The power board of a drone carries 180 A in hover and will be potted against moisture. Design the tray that it is potted in.

Datum: the top face of the flat metal deck under the tray, midway between the deck's four M3 nuts, Z up.
- Board: 140 x 80 x 2 mm, with 3.2 mm holes at X ±65, Y ±35. Press-fit terminal pins stick out below it, so it needs 4 mm of potting underneath and 1 mm on top. Terminals and sockets must stay free above that.
- Deck: M3 nuts at X ±77, Y ±35.

The compound is poured in as a liquid and must not run out. A fault on the board must not set the tray alight. The whole stands under a cover, in warm and sometimes damp air, and vibrates with the rotors. Volume is 1,000 a year.

A leakproof tray with pegs and ears is a natural injection moulding, and the fire requirement picks the flame-retardant grade, PC-ABS V0.

The room inside is 142 x 82 mm, which leaves 1 mm round the board for the compound. The floor is 2 mm; the walls are 2 mm at the floor and, with their draft, 1.7 mm at the rim. Four pegs have shoulders 6 mm above the deck. The board rests on them with 4 mm below it, and its top is at 8 mm. The potting is poured to 9 mm, and the rim stands at 12, so there are 3 mm in hand against spilling.

Above the shoulders the pegs are 3 mm thick and pass through the board's holes. They hold it in place without screws while the compound sets.

Four ears, 3 mm thick, take the M3 screws outside the wall, so no hole goes through the potted room. The mould parts at the top of the ears, and the walls have 1° of draft from there.

The model, in build123d:

```python
"""Board housing. The board is potted in it; only terminals, sockets, capacitors and fuses stand out."""

from build123d import *

DRAFT = 1
FRAME_Z = 568
BEAM_H = 60
BEAM_LOW = FRAME_Z - BEAM_H / 2
BOARD_L = 140
BOARD_W = 80
BOARD_Z = 544
BOARD_HOLES = [(x, y) for x in (-65, 65) for y in (-35, 35)]
HOUSING_SCREWS = [(x, y) for x in (-77, 77) for y in (-35, 35)]
HOUSING_H = 12
HOUSING_WALL = 2
HOUSING_EAR = 3
PEG_D = 3


def outline(points, plane=Plane.XY, inset=0):
    """A polygon as a sketch; a third number at a corner is its radius."""
    flat = [p[:2] for p in points]
    if sum(a[0] * b[1] - a[1] * b[0] for a, b in zip(flat, flat[1:] + flat[:1])) < 0:
        flat.reverse()
    with BuildSketch(plane) as shape:
        Polygon(*flat, align=None)
        for x, y, r in (p for p in points if len(p) == 3):
            fillet(shape.vertices().sort_by_distance((x, y, 0))[0], r)
        if inset:
            offset(amount=-inset, kind=Kind.INTERSECTION)
    return shape.sketch


def span(x0, x1, y0, y1, r=0):
    return [(x, y, r) if r else (x, y) for x, y in ((x0, y0), (x1, y0), (x1, y1), (x0, y1))]


def prism(sketch, amount, draft=0, both_ways=False):
    with BuildPart() as block:
        extrude(sketch, amount, taper=draft, both=both_ways)
    return block.part


def turned(profile):
    """A round piece about Z from its half section (r, z)."""
    with BuildPart() as part:
        revolve(outline(profile, Plane.XZ), Axis.Z)
    return part.part


def board_pegs():
    seat, top = BOARD_Z - BEAM_LOW, HOUSING_H - 1
    return [Pos(p) * turned([(0, 1), (2.4, 1), (2.3, seat), (PEG_D / 2, seat), (PEG_D / 2 - 0.2, top), (0, top)]) for p in BOARD_HOLES]


def housing_room(level):
    x, y = BOARD_L / 2 + 1, BOARD_W / 2 + 1
    with BuildPart() as room:
        extrude(outline(span(-x, x, -y, y, 1), Plane.XY.offset(HOUSING_WALL)), level - HOUSING_WALL, taper=-DRAFT)
        add(board_pegs(), mode=Mode.SUBTRACT)
    return room.part


x, y = BOARD_L / 2 + 1 + HOUSING_WALL, BOARD_W / 2 + 1 + HOUSING_WALL
with BuildPart() as housing:
    for amount in (HOUSING_H - HOUSING_EAR, -HOUSING_EAR):
        extrude(outline(span(-x, x, -y, y, 3), Plane.XY.offset(HOUSING_EAR)), amount, taper=DRAFT)
    with Locations(*HOUSING_SCREWS):
        add(prism(outline(span(-5.5, 5.5, -4, 4, 1)), HOUSING_EAR, -DRAFT))
        Hole(1.7)
    add(housing_room(HOUSING_H), mode=Mode.SUBTRACT)

result = housing.part
```
